This web joins the upper and lower caps of the drone's main wing spar between the pod's fitting and the boom's.

Datum is the wing's chord plane and the floor of the pod fitting's groove. The boom fitting's groove floor is 568.0 mm outboard; both grooves are upright and 3.2 mm wide. The caps are carbon strips, 12 mm wide. Their inner faces lie about 21 mm above and 6 mm below the chord plane, and follow the wing's slight taper. At 415.5 mm outboard a 2 mm rib meets the web from each side. Each rib has a tab, from 1 to 9 mm above the chord plane, that needs a seat in the web.

Ultimate shear is about 570 N at the pod end. A second 3 mm web behind this one shares the shear between the fittings, but it is glued only to the caps and stops 0.1 mm short of each fitting. At the ribs the shear is about 390 N, and there the rear rib interrupts the second web. Outboard of the ribs, doublers are bonded to both faces. It is inside the wing, dry. Two per aircraft, 120 a year.

The web carries shear and keeps the caps apart, so it should be light, stiff and easy to glue. Plywood does this, and a laser cuts the curved edges that follow the caps with no template.

Thickness is 3 mm, to sit in the fittings' grooves with a little room for glue. The second web isn't joined to the pod's fitting, so at the groove this web carries the whole shear: 570 / (3 x 26.8) = 7.1 MPa. That end must be tested, glued into its fitting. Farther out the second web shares, and the stress falls to about half, modest for plywood. At the boom's groove this web is alone again, as the doublers stop short of the fitting too, so that end must be tested in the same way. I leave out lightening holes: the section is only 26.5 to 26.8 mm high.

Length is 567.9 mm, which leaves 0.05 mm at each groove floor, and the same gap is left under each cap.

One slot, 2.2 x 8.2 mm, goes right through at the ribs' station. Each rib's tab enters half the thickness from its own side, so the one slot places both ribs in line. The web stands alone here, with 18 mm of height left: 390 / (3 x 18) = 7 MPa, as high as at the pod's groove, and another spot to test.

CAD program (CadQuery, mm):

```python
"""Centre spar web. x runs outboard from the aircraft's middle, so the floor of the pod fitting's groove lies at x = 104.5; y runs up from the chord plane."""

import cadquery as cq

SKIN = 0.4
RIM = 0.09  # half the glue line between an upper and a lower skin
GLUE = 0.15
FIT = 0.05  # between flat bonded faces
RIB = 2
WEB = 3
ROOT_X, JOINT_X, TIP_X = 140, 770, 2030
ROOT_CHORD, JOINT_CHORD, TIP_CHORD = 372, 329, 218
WING_FOIL = {1: (0.055, 0.76, 0.135, 0.18), -1: (0.04, 0.72, 0.075, 0.05)}  # nose height, crown place and height in chords, slope of the rear wedge
EDGE = 0.35  # each skin's thickness at the trailing edge
SPAR_Y = 156
CAP_W = 12
CENTRE_CAP = 4
SOCKET_L = 260
POD_SCREW_X = 102
FITTING_W = 9
HOUSING = 2
SOCKET_RIB_X = JOINT_X - SOCKET_L + 10
RIB_TAB = (1, 9)
FLAP = 65
BOOM_X = 675


def chord_at(x):
    x = max(abs(x), ROOT_X)
    x0, x1, c0, c1 = (ROOT_X, JOINT_X, ROOT_CHORD, JOINT_CHORD) if x < JOINT_X else (JOINT_X, TIP_X, JOINT_CHORD, TIP_CHORD)
    return c0 + (c1 - c0) * (x - x0) / (x1 - x0)


def wedge(foil, side, y, inset=0.0):
    """Height of the flat rear part of an aerofoil."""
    return side * (RIM + EDGE + foil[side][3] * y - inset)


def poles(foil, chord, side, inset=0.0):
    """Control points (y, z) of one side of an aerofoil, from its nose to the wedge."""
    nose, crown_at, crown, _ = foil[side]
    front = [(chord - inset, 0 if inset else side * RIM), (chord - inset, side * (nose * chord - 0.7 * inset)), (crown_at * chord, side * (crown * chord - 1.1 * inset))]
    return front + [(y, wedge(foil, side, y, inset)) for y in (0.45 * chord, FLAP + 5)]


def blend(points, shares):
    """Control points merged pair by pair, once for each share."""
    for t in shares:
        points = [(a[0] + (b[0] - a[0]) * t, a[1] + (b[1] - a[1]) * t) for a, b in zip(points, points[1:])]
    return points[0]


def foil_t(points, y):
    """How far along one side of an aerofoil y lies."""
    low, high = 0, 1
    for _ in range(30):
        t = (low + high) / 2
        low, high = (t, high) if blend(points, [t] * 4)[0] > y else (low, t)
    return t


def foil_z(foil, chord, side, y, inset=SKIN + GLUE):
    """Height of an aerofoil at y."""
    points = poles(foil, chord, side, inset)
    return blend(points, [foil_t(points, y)] * 4)[1]


def cap_z(x, side):
    """The outer face of a spar cap."""
    return side * min(abs(foil_z(WING_FOIL, chord_at(x), side, SPAR_Y + dy)) for dy in (CAP_W / 2, -CAP_W / 2))


def spar_band(spar, upper, lower):
    """The strip between two lines that follow the skins, each given as (side, depth under it)."""
    xs = [spar[0] + (spar[1] - spar[0]) * k / 8 for k in range(9)]
    a, b = ([(x, cap_z(x, side) - side * depth) for x in xs] for side, depth in (upper, lower))
    return cq.Workplane("XY").spline(a).lineTo(*b[-1]).spline(b[::-1]).close()


WEB_END = FITTING_W / 2 - HOUSING + FIT
spar = (POD_SCREW_X + WEB_END, BOOM_X - WEB_END, CENTRE_CAP)
ribs_x = [SOCKET_RIB_X]
thickness = WEB

slots = [(x, (RIB_TAB[0] + RIB_TAB[1]) / 2) for x in ribs_x]
result = (
    spar_band(spar, (1, spar[2] + FIT), (-1, spar[2] + FIT))
    .pushPoints(slots)
    .rect(RIB + 0.2, RIB_TAB[1] - RIB_TAB[0] + 0.2)
    .extrude(thickness / 2, both=True)
)
```
